Everything in a hand-worn toy hangs on one loop round the wrist. A child's hand, 80 mm wide with the thumb tucked in and 50 mm thick, must pass through it.

Mating pieces, as pairs left and right of the middle, measured from the loop's top centre:

| Neighbour | x, mm | y, mm |
|---|---|---|
| Spine on the back of the hand | ±8.0 | −0.4 |
| Strap under the wrist | ±35.9 | −13.9 |
| Side shields | ±49.0 | −51.3 |
| Buckle, which closes the loop | ±12.0 | −73.0 |

Each mates by a parallel cross axle, 4.7 mm across with 1.8 mm arms. The spine's axles have their arms level and upright; the others may be turned to suit. The strap's axles can be moved along in 8 mm steps. The loop may carry 10 N, has to give as the wrist moves, and leaves the mould in its final shape. 20,000 are needed a year.

The loop has to give with the wrist and still hold eight axles. I mould it in TPU as 33 beads, one at the top centre and 16 down each side, 8 mm apart. The last beads land on the buckle's axles at ±12 mm, so the loop is open until the buckle joins it.

Moulded as an oval, it is 90 mm wide and 65 mm high inside, which lets the 80 × 50 mm hand through. A straight strip would push against the buckle and lose the shape.

Every bead has a cross hole, so the strap can move bead by bead. The holes at the spine are set level; the rest lie evenly between their necks. They are 0.1 mm under the axle's size and hold by friction.

Necks about 2.2 mm wide and 7.8 mm deep let the oval change shape easily. They resist twisting out of its plane more, so how freely the spine nods needs a trial.

CAD program (CadQuery, mm):

```python
"""Wrist strip."""

import math
from itertools import accumulate
import cadquery as cq

pitch = 8
thick = 7.8                         # of a strip or beam
width = 7.4                         # of a beam, and across a bead
hole_d = 4.9
play = 0.2                          # of every running fit; it comes off the shaft
axle_d = hole_d - play
axle_arm = 1.8
grip = 0.1                          # a strip's cross hole is so much under the axle on its arms
cross_root_r = 0.6
draft = 0.6
edge_r = 0.3
notch_r = 0.7                       # between two beads; it leaves a neck of 2.3
wrist_half = [3, 8, 18, 31, 46, 60, 68, 69, 72, 85, 103, 127, 146, 166, 175, 177]


def step_to(point, heading, length=pitch):
    return point[0] + length * math.cos(math.radians(heading)), point[1] + length * math.sin(math.radians(heading))


def heading_of(a, b):
    return math.degrees(math.atan2(b[1] - a[1], b[0] - a[0]))


def row(start, headings, crosses=None):
    """The beads of a strip as (x, y, angle of the cross hole). A cross lies evenly between its necks, unless crosses names its angle."""
    centres = accumulate(headings, step_to, initial=start[:2])
    sides = [headings[0], *headings, headings[-1]]
    return [(*c, (crosses or {}).get(k, (sides[k] + sides[k + 1]) / 2)) for k, c in enumerate(centres)]


def mirrored_row(beads):
    return [(-x, y, 180 - angle) for x, y, angle in beads]


wrist_right = row((0, 0), [-h for h in wrist_half], {0: 0, 1: 0})
wrist_beads = mirrored_row(wrist_right[:0:-1]) + wrist_right


def cross_section(across, arm, root_r):
    return (
        cq.Workplane("XY").rect(2 * across, arm).extrude(thick)
        .union(cq.Workplane("XY").rect(arm, 2 * across).extrude(thick))
        .edges("|Z")
        .edges(cq.selectors.BoxSelector((-arm, -arm, -1), (arm, arm, thick + 1)))
        .fillet(root_r)
        .intersect(cq.Workplane("XY").circle(across / 2).extrude(thick))
    )


cross_hole = cross_section(axle_d - grip, axle_arm - grip, cross_root_r).solids().val()


def bead_outline(beads, z):
    """Round beads, with a round notch on each side of every neck. The draft narrows them with the height z."""
    reach = width / 2 + notch_r
    radius = width / 2 - z * math.tan(math.radians(draft))
    spread = math.degrees(math.acos(pitch / 2 / reach))
    rim = beads + beads[-2:0:-1]
    start = step_to(rim[0], heading_of(rim[0], rim[-1]) + spread, radius)
    outline = cq.Workplane("XY", origin=(0, 0, z)).moveTo(*start)
    for before, bead, after in zip(rim[-1:] + rim, rim, rim[1:] + rim[:1]):
        arrive, leave = heading_of(bead, before) + spread, heading_of(bead, after) - spread
        outline = outline.threePointArc(
            step_to(bead, arrive + (leave - arrive) % 360 / 2, radius),
            step_to(bead, leave, radius),
        ).threePointArc(
            step_to(step_to(bead, leave, reach), leave + spread + 90, reach - radius),
            step_to(after, leave + 2 * spread + 180, radius),
        )
    return outline.close().val()


beads = wrist_beads

outlines = [bead_outline(beads, z) for z in (0, thick)]
crosses = cq.Compound.makeCompound(
    [cross_hole.moved(cq.Location((x, y, 0), (0, 0, 1), angle)) for x, y, angle in beads]
)
result = (
    cq.Workplane(obj=cq.Solid.makeLoft(outlines, True))
    .faces("<Z or >Z").edges().fillet(edge_r)
    .cut(crosses, clean=False)
)
```
